This is the inner body of a free-running wheel on a pool-floor robot, joining the bearing bush to the outer tread shell. Distances run outward along the axle from the wheel's inner edge. The bush is pressed in from the inner side; it tapers from 12.46 mm diameter at 15.8 to 12.09 mm at 33.5, with a 16 mm flange below 15.8. The shell's bore falls from 130.9 mm at 1.8 to 129.5 mm at 29.3, where it has an inward ledge; its flexible snap bead, 129.5 mm inside, catches at 1.8. The shell's tread is 136 mm across at the inner edge and narrows outward by 1.5° a side; nine slots through the shell's outer face run out to it. The axle's carrier fills the space up to 5 within 50 mm radius, and its boss reaches 12.4. The wheel carries up to 50 N when a full robot is set down on two wheels, and it must not trap air. 80,000 a year run in chlorinated water.

The drum is a shallow cup, open toward the axle's carrier, with a hub in its middle. PP stands up to pool water, costs little and gives under the press fit, and moulding makes hub, disc and rim in one shot.

The rim is 0.1 mm smaller in radius than the shell and ends at 2.05 mm, so the bead snaps behind it with 0.25 mm to spare. The hub's bore follows the bush's taper with 0.045 mm of interference in radius, and its wall is 2.2 to 2.5 mm.

The tread is widest at its inner edge, so on a flat floor the load can act there, some 25 mm inward of the bush's middle, and tries to tilt the disc with 50 N × 25 mm = 1.25 N·m. Nine ribs 1.8 mm thick therefore tie the hub to the rim. They are about 10 mm deep near the hub, clear of the carrier, and deepen to 20 mm at the rim. Between them nine slots of 26 × 5 mm flood and drain the space under the shell, together with the shell's own slots, which let out what lies beyond 50 mm radius.

The model, in CadQuery:

```python
"""Wheel drum."""

import math
import cadquery as cq

WHEEL_R = 68
SHELL_WALL = 2.5
SLOTS = 9
SNAP_ROOM, SHELL_BEAD = 0.25, 1.8  # the room past a barb that has clicked in, and the catching face of the shell's bead
DRUM_RIM, DRUM_TOP, HUB_Z, BUSH_D, BUSH_END = SHELL_BEAD + SNAP_ROOM, 29.3, 15.8, 12, 34


def tan(degrees):
    return math.tan(math.radians(degrees))


def bush_seat(z):
    """The radius of the locking taper in which the bush sits."""
    return BUSH_D / 2 + (BUSH_END - 0.5 - z) * tan(0.6)


def drum_vents():
    vent = (
        cq.Workplane("XY", origin=(37, 0, DRUM_TOP - 3))
        .rect(26, 5)
        .extrude(4)
        .edges("|Z")
        .fillet(2.4)
    )
    return [vent.rotate((0, 0, 0), (0, 0, 1), (k + 0.5) * 360 / SLOTS) for k in range(SLOTS)]


def make_wheel_drum():
    lining, floor = WHEEL_R - SHELL_WALL - 0.1, DRUM_TOP - 2.2
    drum = (
        cq.Workplane("XZ")
        .polyline([
            (lining - 0.05, DRUM_RIM),
            (lining - 0.77, DRUM_TOP),
            (8.6, DRUM_TOP),
            (8.5, BUSH_END - 0.5),
            (BUSH_D / 2, BUSH_END - 0.5),
            (bush_seat(HUB_Z + 0.5), HUB_Z + 0.5),
            (BUSH_D / 2 + 0.7, HUB_Z),
            (8.4, HUB_Z),
            (8.6, floor),
            (lining - 2.9, floor),
            (lining - 2.05, DRUM_RIM),
        ])
        .close()
        .revolve(360, (0, 0, 0), (0, 1, 0))
        # the inner corner under the floor, then the outer corner at the top
        .edges(cq.selectors.RadiusNthSelector(-4))
        .fillet(1)
        .edges(cq.selectors.RadiusNthSelector(-2))
        .fillet(0.6)
    )

    # the ribs narrow by 0.6 degrees a side on their way down from the floor
    rib_top = floor + 1
    rib_foot = 0.9 - rib_top * tan(0.6)
    wedge = (
        cq.Workplane("YZ")
        .polyline([(-rib_foot, 0), (rib_foot, 0), (0.9, rib_top), (-0.9, rib_top)])
        .close()
        .extrude(70)
    )
    rib = (
        cq.Workplane("XZ")
        .polyline([
            (8, HUB_Z + 1),
            (lining - 8, HUB_Z + 1),
            (lining - 1.5, 6),
            (lining - 1.5, rib_top),
            (8, rib_top),
        ])
        .close()
        .extrude(2, both=True)
        .intersect(wedge)
    )
    for k in range(SLOTS):
        drum = drum.union(rib.rotate((0, 0, 0), (0, 0, 1), k * 360 / SLOTS))

    for vent in drum_vents():
        drum = drum.cut(vent)
    return drum


result = make_wheel_drum()
```
